A serving robot's rear deck lid must keep spilled drinks out of the electronics below. Design its seal. The origin is the robot's middle; x is forward, y left.

The lid, 3 mm aluminium, lies over a plastic kerb 2 mm wide whose top is 2 mm under the lid. Screwed down, the lid may bow up by 0.1 mm. The kerb's centre line is a closed loop through (39, ±139), (−71, ±139), (−71, ±227.5) and (−206, ±227.5). It bulges to x = −216 at the rear. The two rear corners have a radius of 86, the others 4.

Screw bosses 9 mm across stand outside the loop at (40, ±150), (−60, ±166), (−221, ±140) and (51, ±10). The lid comes off for battery service, and the seal must stay on it. Expect water, soup and cleaning agents. One a robot, 1,000 a year.

The gap is small and the lid thin, so the seal has to be soft: a solid rubber strip would bow the lid between its screws. Self-adhesive EPDM foam suits, with closed cells so that it does not soak up the spill, and it sticks to the lid when that is lifted.

It is 3 mm thick. In the 2 mm gap it is squeezed by a third, and where the lid bows by 0.1 mm still by 30%. The strip is 8 mm wide and centred on the kerb. That leaves 3 mm on each side for a lid or strip that lies off its place, and 2.5 mm to the nearest screw bosses.

A steel-rule die cuts the whole loop from sheet in one piece. There is no joint that could leak, and nobody has to bend a strip round the tight inner corners.

CAD program (CadQuery, mm):

```python
"""Rear gasket."""

import math
import cadquery as cq

WALL = 3  # from the base's outline to the lids' seat
SIDES = (1, -1)  # front and rear lid, or outer and inner edge
SHELL_Z = 50
SHELL_TOP = 265.5
PLAN_LOW, PLAN_TOP = (-248, 252, 259), (-240, 232, 251.5)
BASE_R, CROWN, CROWN_R = 110, 10, (150, 2500)
LID_GAP = 0.6
LID_EDGES = (-50, 70)
TONGUE_Y, BAR_X, BAR_W = 160, 51, 26  # between y = -TONGUE_Y and TONGUE_Y both lids run on and meet over a bar
GUTTER = 20
KERB_W = 2
GASKET_W = 8
GASKET_T = 3


def outline(corners):
    """A closed outline through corners (x, y, radius)."""
    spots, runs = [cq.Vector(x, y) for x, y, _ in corners], []
    for k, ((_, _, r), here) in enumerate(zip(corners, spots)):
        a, b = (spots[k - 1] - here).normalized(), (spots[(k + 1) % len(spots)] - here).normalized()
        half = math.acos(a.dot(b)) / 2
        runs.append([here + a * (r / math.tan(half)), here + (a + b).normalized() * (r / math.sin(half) - r), here + b * (r / math.tan(half))])
    path = cq.Workplane("XY").moveTo(runs[-1][2].x, runs[-1][2].y)
    for start, middle, end in runs:
        path = path.lineTo(start.x, start.y).threePointArc((middle.x, middle.y), (end.x, end.y))
    return path.close()


def base_plan(z, inset=0.0):
    """Corners of the base's outline at a height: three at the front, three at the rear."""
    f = (z - SHELL_Z) / (SHELL_TOP - SHELL_Z)
    rear, front, half = (a + (b - a) * f for a, b in zip(PLAN_LOW, PLAN_TOP))
    rear, front, half, r = rear + inset, front - inset, half - inset, BASE_R - inset
    nose = [(front - CROWN, -half, r), (front, 0, CROWN_R[1] - inset), (front - CROWN, half, r)]
    tail = [(rear + CROWN, half, r), (rear, 0, CROWN_R[0] - inset), (rear + CROWN, -half, r)]
    return nose + tail


def lid_plans(inset):
    """Outlines of the front and the rear lid, each with its tongue, drawn in from the wall of their seat."""
    corners, plans = base_plan(SHELL_TOP, WALL + inset), []
    for k, edge, end in zip(SIDES, LID_EDGES[::-1], (corners[:3], corners[3:])):
        x, y = edge + k * inset, k * (TONGUE_Y - inset)
        step = [(x, end[2][1], 4), (x, y, 4), (BAR_X + k * max(inset - GUTTER - KERB_W + BAR_W / 2, LID_GAP / 2), y, 4)]
        plans.append(end + step + [(a, -b, r) for a, b, r in step[::-1]])
    return plans


def gasket_plans(k):
    """Outer and inner edge of a lid's gasket, which lies over the middle of the kerb."""
    return [lid_plans(GUTTER + (KERB_W - s * GASKET_W) / 2)[k] for s in SIDES]


k = 1

outer, inner = gasket_plans(k)
gasket = outline(outer).extrude(GASKET_T).cut(outline(inner).extrude(GASKET_T))

result = gasket
```
